On top of a mower's black sweeper handle sits a sealed push switch that empties the grass bin, and it needs a cap that people find at once and can press with a gloved thumb. The datum is the handle's flat top at the switch's axis. The switch has a collar 15 mm across and 1 mm high, and a 6 mm plunger that stands 8 mm up and travels 2 mm down. The flat is 38 mm wide; it ends 22 mm ahead of the axis, and the handle's grip rises 19.8 mm behind it. The cap stays in sun and rain for years. Fifty thousand a year are needed.

Sun is the main enemy, so I mould the cap in ASA, which keeps its colour outdoors, and make it yellow against the black handle.

It is 30 mm wide and 32 long, reaching 17 mm ahead of the plunger and 15 behind. That suits a gloved thumb and leaves 4.8 mm to the grip. The top edge is rounded by 2 mm. The cap is a shell with 2 mm walls, so it cools evenly except over the boss inside. As drawn, the boss's wall is 1.5 mm at its root, 75% of the roof's where 60% is the usual limit, and can leave a faint ring on top. Before the mould is cut, the boss must shrink from 9 to 8.4 mm across, which brings its wall to 1.2 mm, or 60%.

Inside, a 9 mm boss has a 6.1 mm blind hole that fits over the plunger and is glued there. The hole's floor rests on the plunger's end, which puts the skirt 3 mm above the handle. Pressed by 2 mm, the skirt still clears the handle by 1 mm and the boss clears the switch's collar by 1.5, so only the switch stops the stroke. Rain runs out under the skirt. Sides drafted by 3 degrees let it drop from a plain two-part mould.

The part in CadQuery (millimetres):

```python
"""Sweeper button.

The origin is on the plunger's axis at the skirt's lower edge, 3 mm above the handle's flat top; z points up and y to the grip.
"""

import cadquery as cq

cap = cq.Sketch().rect(30, 32).vertices().fillet(6)
cavity = cq.Sketch().rect(26, 28).vertices().fillet(4)

button = (
    cq.Workplane("XY", origin=(0, -1, 0))
    .placeSketch(cap)
    .extrude(7, taper=3)
    .faces(">Z")
    .edges()
    .fillet(2)
)
button = button.cut(
    cq.Workplane("XY", origin=(0, -1, 0)).placeSketch(cavity).extrude(5, taper=3)
)

post = cq.Workplane("XY", origin=(0, 0, 1.5)).circle(9 / 2).extrude(4.5, taper=-0.8)
rod = cq.Workplane("XY").circle(6.1 / 2).extrude(5)

result = button.union(post).cut(rod)
```
